Two equal side frames carry an excavator's roof and protect the driver in a roll-over. They stand 870 mm apart, joined by stiff cross members at the top. Heights are from the ground, lengths from the slewing axis.

- Front foot: on a plate at 719.5 mm, 495 mm ahead.
- Rear foot: on a plate at 1,277.7 mm, 665 mm behind. A welded pier holds this leg up to 1,526 mm.
- Keep the driver's head free: nothing below 2,150 mm from 300 mm ahead to 600 mm behind.
- Stay below 2,400 mm.
- Roll-over: 6.5 kN sideways at the top of each frame; it may bend but not collapse.
- Outdoors, for years of hire. 600 a year.

One bent tube gives both posts and the roof's edge without a welded corner, just where a roll-over bends hardest. I take S355 square tube, 44.45 mm with a 4.76 mm wall; flat faces make the cross members easy to weld.

Such a tube hinges at about 9,970 mm³ × 355 MPa = 3.5 kNm. The rear leg is free over 0.73 m and the front leg over 1.54 m. With hinges at both ends they bear 2 × 3.5 / 0.73 + 2 × 3.5 / 1.54 = 14 kN, twice the 6.5 asked.

The tube is bent on a mandrel, to a radius of 135 mm, three times its width, so the walls do not buckle inward. All three bends have that radius and lie in one plane. The front leg leans back by 8° above 1,330 mm. The top runs at 2,255 mm, which leaves its underside 83 mm above the head space, and still 58 mm at that space's rear end, where the bend has begun to drop.

The model, in build123d:

```python
"""Canopy hoop."""

from build123d import *

T5 = 4.76
T10 = 9.53
T13 = 12.7
FLOOR_Z = 710
HOOD_Z = 1265
POST = 44.45
POST_WALL = T5
POST_CORNER = 10
POST_BEND = 135
POST_FRONT = -495
POST_REAR = 665
ROOF_Z = 2255
PIER_FOOT_Z = HOOD_Z + T13
HOOP = [(POST_FRONT, FLOOR_Z + T10), (POST_FRONT, 1330), (-365, ROOF_Z), (POST_REAR, ROOF_Z), (POST_REAR, PIER_FOOT_Z)]
SIDE_VIEW = Plane.YZ  # sketch in y and z, extrude to +x

with BuildPart() as part:
    with BuildLine(SIDE_VIEW) as path:
        FilletPolyline(*HOOP, radius=POST_BEND)
    with BuildSketch(Plane((0, *HOOP[0]))):
        RectangleRounded(POST, POST, POST_CORNER)
        RectangleRounded(POST - 2 * POST_WALL, POST - 2 * POST_WALL, POST_CORNER - POST_WALL, mode=Mode.SUBTRACT)
    sweep(path=path.wire())

result = part.part
```
